Pool water with leaves and grit comes up through the floor of a cleaning robot, and this container holds back the dirt, up to 1 kg wet, at about 8.5 m³/h. It drops over an inlet collar, 158 x 32 mm outside and 11 mm high, and stands on the floor round it, our datum. There is room for a width of 66 mm at the floor and 76 mm from 50 mm up, and for a length of 240 mm. A lid with two end latches, 16 mm wide, hooks on 12 mm below the rim and lifts the full container out; lid and grip take 26 of the 181 mm of height. Two filter panels of woven polypropylene, 194 x 132 x 0.5 mm, go in. A rubber flap, 160 x 36 mm, shuts the inlet and needs three 4 mm holes in a 2 mm wall, 60 mm apart. Each robot has two, so 20,000 a year.

The panels are polypropylene, so the basket is too: moulded over them, it bonds to their edges and leaves no seam for grit.

It is 220 x 62 mm at the floor, 155 mm high and 2 mm thick. The walls lean out by 1.2 degrees, for the mould and for tipping the dirt out. Each long wall has eight windows of 42 x 58 mm, with 5 mm bars that support the mesh. Together the sixteen give 0.039 m², so the water passes them at only about 0.06 m/s.

A chimney, 24 mm high, slips over the collar with a quarter of a millimetre all round. In its roof is a slot of 146 x 18 mm, with the three holes for the flap beside it, so the dirt settles round the chimney and not on the inlet. Ledges 1 mm proud at both ends, 12 mm deep, give the latches their hold.

CAD program (CadQuery, mm):

```python
"""Basket."""

import math
import cadquery as cq

WALL = 2.5
DRAFT = 0.6  # degrees, on bosses, ribs and bores
INLET_L = 153
INLET_W = 27
BASKET_L, BASKET_W, BASKET_H, BASKET_WALL, BASKET_DRAFT = 220, 62, 155, 2, 1.2
CHIMNEY_H = 24
FLAP_HOLE = 4
FLAP_STEMS = [(x, -12) for x in (-60, 0, 60)]
WINDOW_W, WINDOW_H, WINDOW_BAR, WINDOW_Z = 42, 58, 5, 85
MESH_L, MESH_H, MESH_T = 194, 132, 0.5
CATCH = 1
CATCH_DROP = 12
LATCH_W = 16
MESH_CORNER = 3
UP, DOWN, ACROSS = (0, 0, 1), (0, 0, -1), (1, 0, 0)


def slope(angle=DRAFT):
    return math.tan(math.radians(angle))


def rim(length, width, r):
    """A rectangle with round corners, about the origin."""
    sketch = cq.Sketch().rect(length, width)
    return sketch.vertices().fillet(r) if r else sketch


def pad(at, way, length, width, r, height, draft=DRAFT):
    """A drafted block, rib or pocket: length by width where it starts, and narrower along its way."""
    less = height * slope(draft)
    start = rim(length, width, r)
    end = rim(length - 2 * less, width - 2 * less, r and r - less)
    return (
        cq.Workplane(cq.Plane(at, ACROSS, way))
        .placeSketch(start, end.moved(cq.Location((0, 0, height))))
        .loft(ruled=True)
    )


def both_sides(shape):
    return shape.union(shape.rotate((0, 0, 0), (0, 0, 1), 180))


def basket_body(inset=0):
    return pad((0, 0, inset), UP, BASKET_L - 2 * inset, BASKET_W - 2 * inset, 8 - inset, BASKET_H, -BASKET_DRAFT)


def chimney(grow=0):
    """The room that slips over an inlet collar of the tub, or the wall round it."""
    return pad(
        (0, 0, 0),
        UP,
        INLET_L + 2 * (WALL + grow) + 0.5,
        INLET_W + 2 * (WALL + grow) + 0.5,
        6.7 + grow,
        CHIMNEY_H - BASKET_WALL + grow,
        1,
    )


def basket_windows():
    """The windows of one long wall."""
    spots = [
        ((i - 1.5) * (WINDOW_W + WINDOW_BAR), WINDOW_Z + (j - 0.5) * (WINDOW_H + WINDOW_BAR))
        for i in range(4)
        for j in range(2)
    ]
    return [pad((x, BASKET_W / 2 - 4, z), (0, 1, 0), WINDOW_W, WINDOW_H, 2, 12, -2) for x, z in spots]


BASKET_TOP_L = BASKET_L + 2 * BASKET_H * slope(BASKET_DRAFT)


def make_filter_mesh():
    """Woven polypropylene, 150 microns, drawn as a plain sheet"""
    # A mesh lies flush in the inner face of each long wall.
    wall = cq.Location((0, BASKET_W / 2 - BASKET_WALL, BASKET_WALL), (1, 0, 0), 90 - BASKET_DRAFT)
    place = wall * cq.Location((0, WINDOW_Z - BASKET_WALL, -MESH_T))
    return cq.Workplane(cq.Plane(place)).placeSketch(rim(MESH_L, MESH_H, MESH_CORNER)).extrude(MESH_T)


def make_basket():
    """Moulded over its two meshes."""
    catch = pad((BASKET_TOP_L / 2, 0, BASKET_H), DOWN, 2 * CATCH, LATCH_W + 6, 0, CATCH_DROP)
    stem_holes = (
        cq.Workplane("XY", origin=(0, 0, CHIMNEY_H))
        .pushPoints(FLAP_STEMS)
        .circle(FLAP_HOLE / 2)
        .extrude(-BASKET_WALL)
    )
    basket = (
        basket_body()
        .union(both_sides(catch))  # catches for the lid
        .cut(basket_body(BASKET_WALL))
        .union(chimney(BASKET_WALL))
        .cut(chimney())
        .cut(pad((0, 3, CHIMNEY_H), DOWN, INLET_L - 7, 18, 3, BASKET_WALL, 2))
        .cut(stem_holes)
    )
    for window in basket_windows():
        basket = basket.cut(both_sides(window))
    return basket.cut(both_sides(make_filter_mesh()))


result = make_basket()
```
